At each end of a linear ball guide, something has to turn the balls from the loaded row into the return passage. We need 6,000 of these covers a year, two per slide.

Take the block's end face as z = 0 and the ball line as y = 0. Balls are 3 mm. They arrive at x = ±14.6 and return at x = ±9. The block is 28.4 mm wide and reaches from y = -3.6, where the housing's seat continues under the cover, to y = 2.9. The seat is 28.46 mm wide between flanks that rise to y = -3.1 and also continue beside the cover; the block is pushed against one of them. The moving table's ceiling is at y = 3.4 and its sides at x = ±15, with a raceway round each loaded row.

A half-round inner guide, 1.9 mm in radius and 4.4 mm long, with a gate stub on one end, sits inside each turn. Two M2 screws at x = ±4.5 enter the block through recesses 3.9 mm wide and 0.8 mm deep. They also hold a 0.5 mm steel plate and, under it, a 1 mm rubber lip on the outer face, which must be squeezed to 0.8 mm. Keep within 8 mm of the block. The balls run in grease.

Two curved ball paths, locating spigots and screw bosses in one small piece call for injection moulding. Glass-filled PA6 keeps the turns stiff and in place.

Each turn has a mean radius of 2.8 mm, half the distance between the rows, and a passage of 3.4 mm. It reaches 4.5 mm deep, so a 5.5 mm cover leaves 1 mm behind it. The mould's core forms both turns from the block side. Round tongues reach into the table's raceways, and scoops there end in a land.

Spigots 3.8 mm wide and 0.7 mm long enter the block's recesses and line the turns up with the passages. On the outer face, bosses 0.8 mm high stop the lip from being squeezed further.

The section clears the floor of the housing's seat by 0.2 mm and the table's ceiling by 0.3 mm. It is 28.4 mm wide like the block, so square lower edges would leave nothing at the flank that the block is pushed against, and the spigots' play of 0.05 mm would let the cover stand proud and hold the block off. Both lower edges of the section are therefore chamfered by 0.5 mm. Only its lowest 0.3 mm lies between the flanks, so this leaves 0.2 mm at their tops, or 0.15 mm with the play taken up, and doesn't thin the walls beside the inner guides, which are down to 0.34 mm at the block. The steel plate is as wide, reaches as low and has 0.1 mm of play on its screws, so its designer is asked for the same chamfers; the rubber lip yields. A pocket between the screws leaves a 1.5 mm floor and avoids a thick lump. Each turn has a notch for the inner guide's gate stub, cut through both walls so that the guide fits either way round.

The model, in CadQuery:

```python
"""Guide cover."""

import math

import cadquery as cq

CLEARANCE = {2: 2.2, 2.5: 2.9, 3: 3.4, 4: 4.5, 5: 5.5}
DRAFT = 1
BALL = 3
BALL_Y = 14.6
BALL_Z = 40.1
TURN_R = 2.8
PASSAGE_D = 3.4
TURN_Y = BALL_Y - TURN_R
BLOCK_W = 28.4
SEAT_Z = 36.5
BLOCK_TOP = 43
CAP_T = 5.5
CAP_SCREW_Y = 4.5
CAP_BOSS = 3.8
CAP_SPIGOT = 0.7
CAP_LOW, CAP_HIGH = SEAT_Z + 0.2 - BALL_Z, BLOCK_TOP + 0.2 - BALL_Z
CAP_CHAMFER = 0.5  # keeps the lower edges off the flanks of the housing's seat
SPOOL_R, SPOOL_H = 1.9, 4.4
SPOOL_NOTCH = (1.8, 1.1)
LIP_T = 1
LIP_SQUEEZE = 0.2


def mirrored(half):
    """The whole outline from its half at positive u."""
    return half + [(-u, v) for u, v in reversed(half)]


def drafted(wire, depth, taper):
    """A solid from the wire down to the depth, narrowing by the taper."""
    end = wire.offset2D(-depth * math.tan(math.radians(taper)), "intersection")[0]
    return cq.Workplane(obj=cq.Solid.makeLoft([wire, end.translate(cq.Vector(0, 0, -depth))]))


def wiper_outline(gap):
    """The guide's section about the ball line, with a round tongue that reaches into each raceway to within the gap."""
    side, r = BLOCK_W / 2, BALL / 2 - gap
    tongue = [(side, -r), (BALL_Y + r, -r), (BALL_Y + r, r), (side, r)]
    points = mirrored([(side - CAP_CHAMFER, CAP_LOW), (side, CAP_LOW + CAP_CHAMFER), *tongue, (side, CAP_HIGH)])
    wire = cq.Wire.makePolygon([cq.Vector(u, v, CAP_T) for u, v in points], close=True)
    tips = [v for v in wire.Vertices() if abs(v.Center().x) > side + 0.1]
    return wire.fillet2D(r - 0.05, tips)


def guide_cover_pocket():
    """Cores out the cover between its screws."""
    wire = cq.Workplane("XY", origin=(0, 0, CAP_T)).rect(3.6, 3.6).val()
    return drafted(wire.fillet2D(0.6, wire.Vertices()), CAP_T - 1.5, DRAFT)


turns = [(-TURN_Y, 0), (TURN_Y, 0)]
screws = [(-CAP_SCREW_Y, 0), (CAP_SCREW_Y, 0)]

# z = 0 lies on the block's end
cover = drafted(wiper_outline(0.2), CAP_T, 0.6)
for x, y in turns:
    cover = cover.cut(
        cq.Workplane(obj=cq.Solid.makeTorus(TURN_R, PASSAGE_D / 2, cq.Vector(x, y, 0), cq.Vector(0, -1, 0)))
    )
cover = (
    cover
    .cut(cq.Workplane("XZ").pushPoints(turns).circle(TURN_R).extrude(PASSAGE_D / 2 + 0.01, both=True))
    .cut(cq.Workplane("XZ").pushPoints(turns).circle(SPOOL_R + 0.1).extrude(SPOOL_H / 2 + 0.1, both=True))
    # through both walls, so the return guide lies either way round
    .cut(cq.Workplane("XY").pushPoints(turns).rect(SPOOL_NOTCH[0], 2 * SPOOL_H).extrude(SPOOL_NOTCH[1]))
    # the scoops end in a land
    .cut(cq.Workplane("XY").pushPoints([(-BALL_Y - 1, 0), (BALL_Y + 1, 0)]).rect(2.9, 4.8).extrude(2.6))
    .cut(guide_cover_pocket())
    .union(cq.Workplane("XY", origin=(0, 0, -CAP_SPIGOT)).pushPoints(screws).circle(CAP_BOSS / 2).extrude(CAP_SPIGOT))
    .union(cq.Workplane("XY", origin=(0, 0, CAP_T)).pushPoints(screws).circle(CAP_BOSS / 2).extrude(LIP_T - LIP_SQUEEZE))
    .cut(
        cq.Workplane("XY", origin=(0, 0, CAP_T))
        .pushPoints(screws)
        .circle(CLEARANCE[2] / 2)
        .extrude(1.5 * CAP_T, both=True)
    )
)

result = cover
```
